- This is the outer bone of a robot finger. It turns on the finger's middle joint and carries a soft tip cover, moulded on afterwards, that must not peel off.
- Datum: joint axis; z to the fingertip, x to the back of the finger.
- The joint is a 3 mm pin in a bronze bush, 4.03 mm outside and 7 mm long, between fork faces 7.12 mm apart. The fork's ears are rounded to 3.9 mm about the axis.
- A steel link, 1.52 mm thick, pushes on a 2 mm hardened pin at x 5, z -2.9. A spring hook of 0.45 mm wire shares that pin, beside the link.
- Motion: 0 to 75° of curl.
- Load: 10 N on the pad, 36 mm from the axis. With the spring's pull added, the link then pushes with up to 105 N.
- The covered tip ends 46 mm from the axis.
- Dry indoor use; 2,000 a year, in the same white as the hand's shells.

A curved bone with a tongue, a slot and a bed for rubber would take long to mill. At 2,000 a year I die-cast it in A380, with slides for the slot and the palm-side pocket. The holes are then drilled and reamed in a jig, and the segment is painted white.

The tongue is 6 mm wide, so the 7 mm bush stands out 0.5 mm at each end and takes the side thrust. The body is hollowed to 4.2 mm about the joint and clears the ears by 0.3 mm. The link's slot is 2.5 mm wide and set 0.3 mm to one side, which makes room for the spring hook. The walls left beside it hold the pin over 3.5 mm: 105 N / (2 × 3.5 mm²) = 15 MPa.

The cover's bed is 1.2 mm deep. The pocket fills with rubber, and two cross holes of 1.6 mm let the cover join up with itself through the metal, so it doesn't rely on adhesion alone.

The model, in CadQuery:

```python
"""End segment."""

import math
import cadquery as cq

FINGERS = {"index": (29, 136.5, 2, 46, 43.7), "middle": (9.7, 137, 0, 48.8, 42.8),
           "ring": (-9.6, 137, -3, 46, 0), "little": (-28.9, 136, -6, 38.5, 0)}
FINGER_LUG = (5, -2.9)
BUSH = 4
LINK_PIN = 2
TIGHT = 0.02
LEAD_IN = 0.3
DRAFT = 1.5
TONGUE_WIDTH = 6
LINK_SLOT = 1.9
LUG_SLOT = 2.5  # takes the link and, on its +y side, the spring's hook
LUG_SLOT_Y = (LUG_SLOT - LINK_SLOT) / 2
RUBBER_KEY = 1.6  # cross holes in an end segment, through which its cover joins up with itself
END = [(0.5, -4.6, 10, 6.2, 2.6, 2.4), (6, -4.4, 10, 6.2, 2.5, 2.3), (13, -3.5, 8.9, 6, 2.4, 2.3),
       (21, -3.1, 6.9, 5.7, 2.4, 2.3), (26, -4.6, 5.4, 5.6, 2.3, 2.3), (32, -7.4, 3.4, 5.6, 2.2, 2.4),
       (39, -8.9, 1, 5.3, 2.2, 2.5), (44.3, -8.9, -0.8, 4.8, 2.2, 2.4)]
END_LENGTH, END_ROOT, END_DOME = 48.8, 6, 4.5  # shorter fingers are this one, drawn in above its root
TIP_RUBBER = 1.2


def turned(p, angle, about=(0, 0)):
    """p of a link that is bent by angle and has its pivot at about."""
    c, s = math.cos(math.radians(angle)), math.sin(math.radians(angle))
    return about[0] + p[0] * c - p[1] * s, about[1] + p[0] * s + p[1] * c


def heading(a, b):
    return math.degrees(math.atan2(b[1] - a[1], b[0] - a[0]))


def belt(circles, grow=0.0):
    """The wire of arcs and tangents that runs anticlockwise round circles (x, y, r); r < 0 is a hollow."""
    circles = [(x, y, r + grow) for x, y, r in circles]
    following = circles[1:] + circles[:1]
    normals = [heading(a, b) - math.degrees(math.acos((a[2] - b[2]) / math.dist(a[:2], b[:2])))
               for a, b in zip(circles, following)]
    outline = cq.Workplane("XY").moveTo(*turned((circles[0][2], 0), normals[-1], circles[0]))
    for a, b, enter, leave in zip(circles, following, normals[-1:] + normals, normals):
        sweep = (leave - enter) % 360 - (360 if a[2] < 0 else 0)
        if a[2]:
            outline = outline.threePointArc(*(turned((a[2], 0), enter + sweep * t, a) for t in (0.5, 1)))
        outline = outline.lineTo(*turned((b[2], 0), leave, b))
    return outline.close().val()


def rounded(*corners):
    """The circles of an anticlockwise polygon with corners (x, y, radius)."""
    circles = []
    for before, corner, after in zip(corners[-1:] + corners, corners, corners[1:] + corners[:1]):
        turn = (heading(corner, after) - heading(before, corner) + 180) % 360 - 180
        r = math.copysign(corner[2], turn)
        centre = turned((0, r / math.cos(math.radians(turn / 2))), heading(before, corner) + turn / 2, corner)
        circles.append((*centre, r))
    return circles


def window(x0, x1, y0, y1, r):
    return rounded((x0, y0, r), (x1, y0, r), (x1, y1, r), (x0, y1, r))


def ruled(*rings):
    """A solid with straight sides through rings (plane, wire)."""
    return cq.Workplane(obj=cq.Solid.makeLoft([wire.moved(cq.Location(plane)) for plane, wire in rings], True))


def drafted(circles, half, hollow=False):
    """A side profile, drawn out to both sides of y = 0 with the draft of a die that parts there."""
    lean = half * math.tan(math.radians(DRAFT)) * (1 if hollow else -1)
    return ruled(*((cq.Plane.named("XZ", origin=(0, y, 0)), belt(circles, grow))
                   for y, grow in ((half, lean), (0, 0), (-half, lean))))


def domed(rows, depth):
    """The rows, closed by a dome beyond the last."""
    z, x0, x1, half, *fullness = rows[-1]
    mid, steps = (x0 + x1) / 2, [turned((1, 0), angle) for angle in (25, 45, 65, 82)]
    return rows + [(z + depth * s, mid + (x0 - mid) * c, mid + (x1 - mid) * c, half * c, *fullness) for c, s in steps]


def inset(rows, wall):
    """The rows of the surface that lies a wall's thickness further in."""
    walls, inner = (wall, -wall, -wall), []
    for before, row, after in zip(rows[:1] + rows, rows, rows[1:] + rows[-1:]):
        slopes = [(after[i] - before[i]) / (after[0] - before[0]) for i in (1, 2, 3)]
        inner.append((row[0], *(v + w * math.hypot(1, s) for v, w, s in zip(row[1:4], walls, slopes)), *row[4:]))
    return inner


def evened(rows, count):
    """count rows at even steps, on curves through the given ones that never overshoot."""
    steps = [math.hypot(b[0] - a[0], max(abs(b[i] - a[i]) for i in (1, 2, 3))) for a, b in zip(rows, rows[1:])]
    rates = [[(v - u) / h for u, v in zip(a, b)] for a, b, h in zip(rows, rows[1:], steps)]
    between = [[2 * p * q / (p + q) if p * q > 0 else 0 for p, q in zip(a, b)] for a, b in zip(rates, rates[1:])]
    slopes = [rates[0], *between, rates[-1]]
    for i in range(count):
        s, k = i * sum(steps) / (count - 1), 0
        while k < len(steps) - 1 and s > steps[k]:
            s, k = s - steps[k], k + 1
        t, h = s / steps[k], steps[k]
        yield [(1 - t) ** 2 * ((1 + 2 * t) * a + t * h * p) + t * t * ((3 - 2 * t) * b + (t - 1) * h * q)
               for a, b, p, q in zip(rows[k], rows[k + 1], slopes[k], slopes[k + 1])]


def section(row, count):
    """The closed curve of one row: z, x of the palm side and of the back, half width, fullness of each side (2 is an ellipse).

    It is widest midway between the palm side and the back.
    """
    z, x0, x1, half, palm, back = row
    mid, points = (x0 + x1) / 2, []
    for k in range(count):
        c, s = turned((1, 0), 135 + 360 * k / count)
        n, depth = (back, x1 - mid) if c > 0 else (palm, mid - x0)
        size = (abs(c) ** n + abs(s) ** n) ** (-1 / n)
        points.append(cq.Vector(mid + depth * c * size, half * s * size, z))
    return cq.Wire.assembleEdges([cq.Edge.makeSpline(points, periodic=True, parameters=list(range(count + 1)))])


def skin(rows, sections=14, points=24):
    return cq.Workplane(obj=cq.Solid.makeLoft([section(row, points) for row in evened(rows, sections)]))


def press_seat(p, y, d, depth):
    """The reamed seat of a bush or a dowel, from the side y of the tongue inwards, with a lead-in."""
    r = d / 2
    half = [(0, 1), (r + LEAD_IN + 1, 1), (r, -LEAD_IN), (r, -depth - 0.5), (0, -depth - 0.5)]
    outwards = cq.Plane(origin=(p[0], y, p[1]), xDir=(1, 0, 0), normal=(0, 0, math.copysign(1, y)))
    return cq.Workplane(outwards).polyline(half).close().revolve(360, (0, 0, 0), (0, 1, 0))


def slot_ring(z, x0, x1, half, r):
    return cq.Plane.named("XY", origin=(0, LUG_SLOT_Y, z)), belt(window(x0, x1, -half, half, r))


def drawn_in(z, length):
    """Where the height z of the longest end segment lies on one of this length."""
    share = (length - END_DOME - END_ROOT) / (END_LENGTH - END_DOME - END_ROOT)
    return min(z, END_ROOT + (z - END_ROOT) * share)


def end_rows(length):
    return [(drawn_in(z, length), *sizes) for z, *sizes in END]


def end_skin(length):
    return skin(domed(end_rows(length), END_DOME), 36)


def end_pocket(length):
    """The hollow in the end segment's palm side, which the rubber fills."""
    z0, z1 = 10, drawn_in(38, length)
    floor = cq.Plane(origin=(6, 0, z0), xDir=(0, 1, 0), normal=(z1 - z0, 0, 8.5))
    return ruled((floor, belt(window(-1.8, 1.8, 0, math.hypot(z1 - z0, 8.5), 1.2))),
                 (cq.Plane.named("YZ", origin=(-25, 0, 0)), belt(window(-2.9, 2.9, z0 - 1, z1 + 1, 2.2))))


def end_slot():
    """The link's slot; its floor steps up behind the bush, for the link's eye."""
    step = (cq.Workplane("XZ").polyline([(-13, -1.6), (2, -1.6), (3.2, 0), (-13, 0)]).close()
            .extrude(3, both=True))
    return ruled(slot_ring(-20, -12, 14, LUG_SLOT / 2 + 0.3, 0.3),
                 slot_ring(-0.2, -11, 13, LUG_SLOT / 2 - 0.05, 0.3)).cut(step)


def key_places(length):
    """One key holds the root of the cover's flap, the other its cap."""
    return [(-0.2, 11.8), (-3.6, drawn_in(34, length))]


def rubber_keys(length):
    return cq.Workplane("XZ").pushPoints(key_places(length)).circle(RUBBER_KEY / 2).extrude(8, both=True)


def tip_room(length):
    """All that lies outside the tip cover's bed."""
    edge = [(-14, 5.5, 1), (1.8, 7.8, 3.5), (-0.6, 23, 5), (3.2, 30.4, 2), (12, 31.5, 1), (12, 60, 1), (-14, 60, 1)]
    cover = drafted(rounded(*((x, drawn_in(z, length), r) for x, z, r in edge)), 8, hollow=True)
    return cover.cut(skin(domed(inset(end_rows(length), TIP_RUBBER), END_DOME - TIP_RUBBER), 36))


def end_outside(length):
    """The end segment with its cover on: the tongue runs between the first segment's ears."""
    clear = [(-13, 5.6, 1), (-3.2, 5.2, 1), (0, 0, -4.2), (5.1, 2.6, 0.9), (13, 2.7, 1), (13, 60, 1), (-13, 60, 1)]
    tongue = [(0, 0, 3.6), (*FINGER_LUG, 2.3), (2.4, -0.2, 5.3), (6.4, 5, 1), (-1.5, 5, 1)]
    crease = drafted(window(6, 12, 4.4, 5.6, 0.5), 8, hollow=True).cut(skin(inset(end_rows(length), 0.5)))
    return (end_skin(length).intersect(drafted(clear, 8))
            .cut(crease)
            .union(drafted(tongue, TONGUE_WIDTH / 2)))


def end_casting(length):
    return end_outside(length).cut(tip_room(length)).cut(end_pocket(length)).cut(end_slot())


length = FINGERS["index"][3]

result = (
    end_casting(length)
    .cut(press_seat((0, 0), TONGUE_WIDTH / 2, BUSH, TONGUE_WIDTH))
    .cut(press_seat(FINGER_LUG, -TONGUE_WIDTH / 2, LINK_PIN - TIGHT, TONGUE_WIDTH))
    .cut(rubber_keys(length))
)
```
